A camera ball on a drone's nose tilts between two brackets. Yours is the right one, which the servo inside the ball pushes against. Measure from the ball's centre, outward along the tilt axis.

The ball's flat side is 15.3 mm out, with a 6.25 mm bore through its 1.5 mm wall. The servo's output comes out along the axis: 3.9 mm round with two flats 3 mm apart, from 11 to 14.5 mm, tapped M1.6 for a 5 mm screw with a 3.2 mm head. It gives up to 0.03 N m. A press-in cover for a 3.6 mm hole hides the screw.

The body offers a flange 9 mm behind the axis, reaching down to 2.6 mm below it, and a lug 3.4 mm high, centred 10.2 mm below the axis, with its outer face 18.1 mm out. The lug takes a 1.4 mm screw from the side, 13.6 mm behind the axis. A crash pushes the bracket back with 15 N. We need 100,000 a year.

The bracket has to be bearing, servo anchor and visible trim, and one ABS moulding does all three. It is a hollow shell with 1.2 mm walls, open toward the ball: a conical disc round the axis and an arm that slopes down and back to the lug.

A 6 mm journal stands inside and runs in the ball's bore with about 0.2 mm of play. Its end is a socket with flats 3.06 mm apart, over 3.2 mm of length. At 30 N mm the flats carry about 30 / 1.7 = 18 N, some 4 to 5 MPa on average. A 1.2 mm web lies under the screw's head, and the 3.6 mm hole outside it takes the cover.

At the rear, a forked tang grips the lug above and below, so one screw holds the bracket and the fork stops it from turning. The arm's end stands 0.05 mm in front of the flange, which backs its upper edge when a crash pushes it aft.

The model, in CadQuery:

```python
"""Bracket right. The origin is the ball's centre, with z outward along the tilt axis and y up.
It is drawn with x aft; the last line mirrors it, so in the result x points forward."""

import math
import cadquery as cq

WALL = 1.2
DRAFT = 1  # degrees
CORE_DRAFT = 0.6  # degrees, on ribs, posts and wells
SMALL = 1.4  # thread-forming screw
CLEAR = {SMALL: 1.6}
JOURNAL_D = 6
JOURNAL_BORE = 3.6
SERVO_X = (-10.5, 3.5)
SPLINE_D = 3.9
SPLINE_FLATS = 3
SPLINE_END = 14.5
DISC_Z, DISC_R, BRACKET_Z, BRACKET_NOSE = (15.6, 19), (9.7, 8.6), (16.2, 20.7), 6
BRACKET_LEAN, BRACKET_END, BRACKET_KNEE, BRACKET_HEEL = -42, 8.95, -11.4, -12.9  # slope of the arm; x of its end; y of its lower corners
TANG_Z, TANG_SCREW, TANG_END, LUG_HALF = (18.1, 19.3), (13.6, -10.2), 2.2, 1.7
DISC_NOTCH_AT, DISC_NOTCH = 211, (2.6, 1.6)  # in the disc's rim: its angle, width and depth


def slope(degrees):
    return math.tan(math.radians(degrees))


def polar(r, degrees, x=0.0, y=0.0):
    return x + r * math.cos(math.radians(degrees)), y + r * math.sin(math.radians(degrees))


def box(x0, x1, y0, y1, z0, z1, draft=0.0):
    """A block on the rectangle at z0, narrowing toward z1 by draft."""
    plane = cq.Workplane("XY", origin=((x0 + x1) / 2, (y0 + y1) / 2, z0))
    return plane.rect(x1 - x0, y1 - y0).extrude(z1 - z0, taper=draft)


def peg(d, z0, z1, x=0.0, y=0.0):
    return cq.Workplane("XY", origin=(x, y, z0)).circle(d / 2).extrude(z1 - z0)


def cone(r0, r1, z0, z1):
    return cq.Workplane(obj=cq.Solid.makeCone(r0, r1, z1 - z0, cq.Vector(0, 0, z0), cq.Vector(0, 0, 1)))


def spline(grow, start, end):
    """The servo's output with its two flats, along z."""
    half = (SPLINE_FLATS + grow) / 2
    return peg(SPLINE_D + grow, start, end).intersect(box(-3, 3, -half, half, start, end))


def bracket_plan(inset, z):
    """The arm's outline at z, moved inward by inset."""
    side = BRACKET_LEAN + 90  # direction that the arm's upper side faces
    upper, lower = polar(BRACKET_NOSE, side), polar(BRACKET_NOSE, side + 180)
    end = (BRACKET_END, upper[1] + (BRACKET_END - upper[0]) * slope(BRACKET_LEAN))
    knee = (lower[0] + (BRACKET_KNEE - lower[1]) / slope(BRACKET_LEAN), BRACKET_KNEE)
    heel = (BRACKET_END, BRACKET_HEEL)
    under = math.degrees(math.atan2(heel[1] - knee[1], heel[0] - knee[0])) + 270

    # centre, radius, and the directions between which each corner bends
    bends = [((0, 0), BRACKET_NOSE, side, side + 180)]
    for corner, r, a, b in ((knee, 3, side + 180, under), (heel, 1.5, under, 360), (end, 1.5, 0, side)):
        centre = polar(-r / math.cos(math.radians((b - a) / 2)), (a + b) / 2, *corner)
        bends.append((centre, r, a, b))

    centre, r, a, b = bends[-1]
    plan = cq.Workplane("XY", origin=(0, 0, z)).moveTo(*polar(r - inset, b, *centre))
    for centre, r, a, b in bends:
        start, middle, stop = (polar(r - inset, angle, *centre) for angle in (a, (a + b) / 2, b))
        plan = plan.lineTo(*start).threePointArc(middle, stop)
    return plan.close().val()


def bracket_body(inset, z0):
    """Disc and arm of a trunnion bracket from z0 up, or the room inside them."""
    lean = (DISC_R[0] - DISC_R[1]) / (DISC_Z[1] - DISC_Z[0])
    disc = cone(DISC_R[0] + (DISC_Z[0] - z0) * lean - inset, DISC_R[1] - inset * (1 - lean), z0, DISC_Z[1] - inset)
    bottom, top = BRACKET_Z[0] - (DISC_Z[0] - z0) * 2, BRACKET_Z[1] - inset
    plans = [bracket_plan(inset, bottom), bracket_plan(inset + (top - bottom) * slope(DRAFT), top)]
    return disc, cq.Workplane(obj=cq.Solid.makeLoft(plans, True))


def disc_notch():
    half = DISC_NOTCH[0] / 2
    notch = box(DISC_R[1] - 2, DISC_R[0] + 1, -half, half, DISC_Z[0] - 0.1, DISC_Z[0] + DISC_NOTCH[1], draft=10)
    return notch.rotate((0, 0, 0), (0, 0, 1), DISC_NOTCH_AT)


def tang_channel():
    """The room for the body's lug between the flanges of a bracket's tang."""
    y, z0 = TANG_SCREW[1], DISC_Z[0] - 1
    grow = (TANG_Z[0] - z0) * slope(DRAFT)
    half = LUG_HALF + 0.05 + grow
    return box(BRACKET_END - grow, 30 + grow, y - half, y + half, z0, TANG_Z[0], draft=DRAFT)


def bracket():
    (x, y), half = TANG_SCREW, LUG_HALF + 1.3
    disc, arm = (body.faces(">Z").edges().fillet(0.4) for body in bracket_body(0, DISC_Z[0]))
    disc_room, arm_room = bracket_body(WALL, DISC_Z[0] - 1)
    part = disc.union(arm).cut(disc_room).cut(arm_room).cut(disc_notch())

    # tang and journal
    tang = box(BRACKET_END - WALL + 0.2, x + TANG_END, y - half, y + half, BRACKET_Z[0], TANG_Z[1], draft=DRAFT)
    part = part.union(tang.cut(tang_channel())).cut(peg(CLEAR[SMALL], *TANG_Z, x, y))
    z0, z1, r = -SERVO_X[0] + 0.8, BRACKET_Z[1] - WALL / 2, (JOURNAL_D - 0.05) / 2
    journal = cone(r, r + (z1 - z0) * slope(CORE_DRAFT), z0, z1).faces("<Z").edges().chamfer(0.3)
    part = part.union(journal)

    return (
        part.cut(spline(0.06, -SERVO_X[0], SPLINE_END))
        .cut(peg(1.8, SPLINE_END, BRACKET_Z[1]))
        .cut(peg(JOURNAL_BORE, SPLINE_END + WALL, BRACKET_Z[1]))
    )


result = bracket().mirror("YZ")
```
